- Job: join the front and rear ends of a spraying drone's frame on one side, and carry one of the tank's load cells.
- Datum: mid-length and mid-height of the beam.
- Ends: a cast tongue 25.8 mm wide, 61.6 mm high and 60 mm long enters from each end. The tongues' roots are 410 mm apart. Each has four M5 threads, 15 and 47 mm from the root and 23 mm above and below the middle. Screws come from the outer side, and at the rear also from the inner side.
- Load cell: sits on top, held by two M4 screws 11 and 25 mm ahead of the datum. They reach 5 mm below its foot.
- Power cables run lengthwise inside.
- Load: up to 290 N m of upward bending at mid-length.
- Environment: fertiliser, washing, sun.
- 60,000 a year.

The section is the same from end to end, and the tongues and cables need it hollow, so this is an extrusion in 6061-T6, sawn to 410 mm, drilled and anodised.

The inside is 26 × 62 mm, which leaves the tongue 0.2 mm of play in width and 0.4 mm in height. Bending is vertical, so the metal goes to the top and bottom: 4 mm there, 2 mm in the sides. Outside it measures 30 × 70 mm. At mid-length, with a screw hole in the top, 290 N m gives about 33 MPa, far below yield.

The 4 mm top also holds the load cell's M4 threads, nearly six pitches deep, so no nuts have to be reached inside. The eight 5.5 mm holes pass through both sides. One drilling pattern then serves screws from either side, and the beam fits left or right.

The model, in build123d:

```python
"""Side beam."""

from build123d import *

CLEAR = {3: 3.4, 4: 4.5, 5: 5.5, 6: 6.6}
SIDE_L, SIDE_W, SIDE_H, SIDE_WEB, SIDE_FLANGE = 410, 30, 70, 2, 4  # section
TONGUE_BOLTS = [(a, b) for a in (15, 47) for b in (-23, 23)]
CELL_X = 20
CELL_BOLTS = (-45, -31)
DOWN = (Align.CENTER, Align.CENTER, Align.MAX)
CUT = Mode.SUBTRACT
SIDES = (1, -1)


def facing(at, z, x=None):
    return Plane(at, x_dir=x, z_dir=z).location


def bore(d, depth):
    """A hole down from the face; it starts 1 mm above, so that the cut breaks cleanly through the face."""
    with Locations((0, 0, 1)):
        Cylinder(d / 2, depth + 1, align=DOWN, mode=CUT)


with BuildPart() as beam:
    with BuildSketch(Plane.YZ):
        RectangleRounded(SIDE_W, SIDE_H, 3)
        RectangleRounded(SIDE_W - 2 * SIDE_WEB, SIDE_H - 2 * SIDE_FLANGE, 0.4, mode=CUT)
    extrude(amount=SIDE_L / 2, both=True)
    with Locations([facing((s * (SIDE_L / 2 - a), SIDE_W / 2, b), (0, 1, 0)) for a, b in TONGUE_BOLTS for s in SIDES]):
        bore(CLEAR[5], SIDE_W + 1)
    with Locations([(CELL_X + x, 0, SIDE_H / 2) for x in CELL_BOLTS]):
        bore(4, SIDE_FLANGE + 1)

result = beam.part
```
